A servo motor sticks out of the side of a robot's elbow and needs a cover against knocks and oily dust.

Measured from the elbow's flat joint face:
- The face is a ring, open inside to 195 mm diameter and 236 mm across outside, with six M4 threads, 8 mm deep, evenly spaced on a 222 mm circle.
- The motor is centred in it and stands 148 mm out. Its body reaches 78 mm from the axis, and its plugged cables need up to 95 mm over the first 100 mm.
- The cover must come off sideways for service without disturbing the cables.
- It carries no load of its own, but people and pallets will bump it.

The robot needs one; 200 are made a year.

A deep round pot is the plain answer. I sand cast it in A356 over one core; at 200 a year a pattern is enough, and only the joint face and the screw holes are machined.

The wall is 5 mm, which stands up to bumps. Inside, the pot is 202 mm across at the mouth and 167 mm deep, which leaves 19 mm beyond the motor's end. The sides lean in by 2° so that the pattern draws, and still leave the cables their 95 mm. The outer edge of the crown is rounded at 34 mm, so a knock glances off.

The flange is 232 mm across and 4 mm thick, just inside the elbow's face. It stands 10 mm out from the wall, which gives the heads of the six M4 screws, 7 mm wide, a flat to sit on.

CAD program (build123d, mm):

```python
"""Motor cup."""

import math
from collections import namedtuple
from build123d import *

OFFSET = 275  # J3 to the forearm's axis
DRAFT = 2
PITCHES = {3: 0.5, 4: 0.7, 5: 0.8, 6: 1, 8: 1.25, 10: 1.5, 12: 1.75, 16: 2, 14: 1.5, 20: 1.5, 25: 1.5, 30: 1.5}  # M14 and M20 to M30: fine, for plugs and glands
CLEAR = {3: 3.4, 4: 4.5, 5: 5.5, 6: 6.6, 8: 9, 10: 11, 12: 13.5, 16: 17.5, 20: 22}  # ISO 273, medium
BELTS = {"J4": (30, 44, 75, 94.34), "J5": (24, 32, 85, 142.36), "J6": (30, 32, 119, 219.99)}
CHEEK = [(0, 0, 82), (212, 0, 58)]
FORK_RIM = 9
COVER_WALL, COVER_FLANGE, COVER_STOCK = 5, 4, 2


def at_z(z, x=0, y=0, way=1):
    return Plane((x, y, z), x_dir=(1, 0, 0), z_dir=(0, 0, way))


def polar(radius, angle):
    return radius * math.cos(math.radians(angle)), radius * math.sin(math.radians(angle))


def ring(circle, count, start=0):
    return [polar(circle / 2, start + 360 * k / count) for k in range(count)]


def corners(w, h, x=0, y=0):
    return [(x + i * w / 2, y + j * h / 2) for i, j in ((1, 1), (-1, 1), (-1, -1), (1, -1))]


def oblong(w, h, r, x=0, y=0):
    """A rounded rectangle, as the circles in its corners."""
    return [(*p, r) for p in corners(w - 2 * r, h - 2 * r, x, y)]


def grown(circles, by):
    return [(x, y, r + by) for x, y, r in circles]


def band(circles):
    """The arcs (start, middle, end) of a taut band round circles (x, y, r) that are listed anticlockwise."""
    normals = [math.degrees(math.atan2(b[1] - a[1], b[0] - a[0]) - math.acos((a[2] - b[2]) / math.dist(a[:2], b[:2])))
               for a, b in zip(circles, circles[1:] + circles[:1])]
    arcs = []
    for k, (x, y, r) in enumerate(circles):
        start, sweep = normals[k - 1], (normals[k] - normals[k - 1]) % 360
        arcs.append([(x + u, y + v) for u, v in (polar(r, start + sweep * f) for f in (0, 0.5, 1))])
    return arcs


def outline(plane, circles):
    """Sketch of that band."""
    with BuildSketch(plane) as sketch:
        if len(circles) == 1:
            with Locations(circles[0][:2]):
                Circle(circles[0][2])
        else:
            arcs = band(circles)
            with BuildLine():
                for arc, following in zip(arcs, arcs[1:] + arcs[:1]):
                    ThreePointArc(*arc)
                    Line(arc[2], following[0])
            make_face()
    return sketch.sketch


def polygon(plane, points):
    """Sketch through points (x, y) or, with a rounded corner, (x, y, radius)."""
    area = sum(a[0] * b[1] - a[1] * b[0] for a, b in zip(points, points[1:] + points[:1]))
    with BuildSketch(plane) as sketch:
        Polygon(*[p[:2] for p in points[::1 if area > 0 else -1]], align=None)
        for x, y, radius in (p for p in points if len(p) == 3):
            fillet(sketch.vertices().sort_by_distance((x, y, 0))[0], radius)
    return sketch.sketch


def turned(plane, profile, mode=Mode.ADD):
    """Revolves a half section of (radius, height) about the plane's normal."""
    half = Plane(plane.origin, x_dir=plane.x_dir, z_dir=-plane.y_dir)
    return revolve(polygon(half, profile), Axis(plane.origin, plane.z_dir), mode=mode)


def rod(plane, d, start, end, points=((0, 0),), mode=Mode.ADD):
    with BuildSketch(plane.offset(start)) as circles:
        with Locations(*points):
            Circle(d / 2)
    return extrude(circles.sketch, amount=end - start, dir=plane.z_dir, mode=mode)


def drawn(sketch, *reaches, draft=DRAFT, edge=0, mode=Mode.ADD):
    """Extrudes a sketch from the parting with draft, to one side or both, and rounds the far edges."""
    for reach in reaches:
        face = sketch.face() if reach > 0 else -sketch.face()
        way = face.normal_at()
        block = Solid.extrude(face, way * abs(reach))
        block = block.draft([f for f in block.faces() if abs(f.normal_at().dot(way)) < 0.5], Plane(face), draft)
        add(block.fillet(edge, block.faces().sort_by(Axis((0, 0, 0), way))[-1].edges()) if edge else block, mode=mode)


Cut = namedtuple("Cut", "name plane circles depth above cored lead", defaults=(0, 0, 0))
Holes = namedtuple("Holes", "name plane points d depth kind above", defaults=("drill", 0))


def tap_drill(holes):
    """Diameter and depth of the hole under a thread."""
    pitch = PITCHES[holes.d]
    return holes.d - pitch, holes.depth + 3 * pitch


def removed(f):
    """The metal that a recess or a pattern of holes takes away."""
    with BuildPart() as chips:
        if isinstance(f, Holes):
            rod(f.plane, f.d, -f.depth, f.above, f.points)
            if f.kind == "tap":
                d, depth = tap_drill(f)
                rod(f.plane, d, -depth, -f.depth, f.points)
        elif f.lead:
            r = f.circles[0][2]
            turned(f.plane, [(0, -f.depth), (r, -f.depth), (r, -f.lead), (r + f.lead, 0), (0, 0)])
        else:
            extrude(outline(f.plane.offset(-f.depth), f.circles), amount=f.depth + f.above, dir=f.plane.z_dir)
    return chips.part


def machine(features):
    """Takes the milled recesses and then the holes out of the part that is being built."""
    for kind in (Cut, Holes):
        if chips := [removed(f) for f in features if isinstance(f, kind)]:
            add(chips, mode=Mode.SUBTRACT)


J4_MOTOR_Z = OFFSET - BELTS["J4"][3]
Cover = namedtuple("Cover", "circles rim height draft edge screw points")
CHEEK_LINE = band(grown(CHEEK, -FORK_RIM / 2))
REAR_OUTLINE = [(0, 0, 110), (0, J4_MOTOR_Z - OFFSET, 76)]
COVERS = {
    "wrist": Cover(CHEEK, 8, 31, 8, 10, 3, [*CHEEK_LINE[0], *CHEEK_LINE[1], *(tuple((u + v) / 2 for u, v in zip(CHEEK_LINE[0][k], CHEEK_LINE[1][2 - k])) for k in (0, 2))]),
    "rear": Cover(REAR_OUTLINE, 11, 96, 5, 30, 4, [p for arc in band(grown(REAR_OUTLINE, -5.5)) for p in arc]),
    "cup": Cover([(0, 0, 116)], 10, 172, DRAFT, 34, 4, ring(222, 6)),
    "hood": Cover(oblong(124, 114, 30), 10, 125, 3, 14, 4, [(57, 0), (0, 52), (-57, 0), (0, -52)])}


def cover_cuts(cover):
    return [Cut("joint face", at_z(0, way=-1), [(x, -y, r + 4) for x, y, r in cover.circles[::-1]], 0, COVER_STOCK + 1),
            Holes("screw holes", at_z(0, way=-1), [(x, -y) for x, y in cover.points], CLEAR[cover.screw], COVER_FLANGE)]


def cover_skin(cover):
    with BuildPart() as shell:
        drawn(outline(at_z(-COVER_STOCK), cover.circles), COVER_FLANGE + COVER_STOCK)
        drawn(outline(Plane.XY, grown(cover.circles, -cover.rim)), cover.height, draft=cover.draft, edge=cover.edge)
    return shell.part


def cover_room(cover):
    mouth = outline(at_z(-COVER_STOCK), grown(cover.circles, -cover.rim - COVER_WALL))
    with BuildPart() as room:
        drawn(mouth, cover.height - COVER_WALL + COVER_STOCK, draft=cover.draft, edge=cover.edge - COVER_WALL)
        drawn(mouth, -40)
    return room.part


name = "cup"

with BuildPart() as shell:
    add(cover_skin(COVERS[name]))
    add(cover_room(COVERS[name]), mode=Mode.SUBTRACT)
    machine(cover_cuts(COVERS[name]))

result = shell.part
```
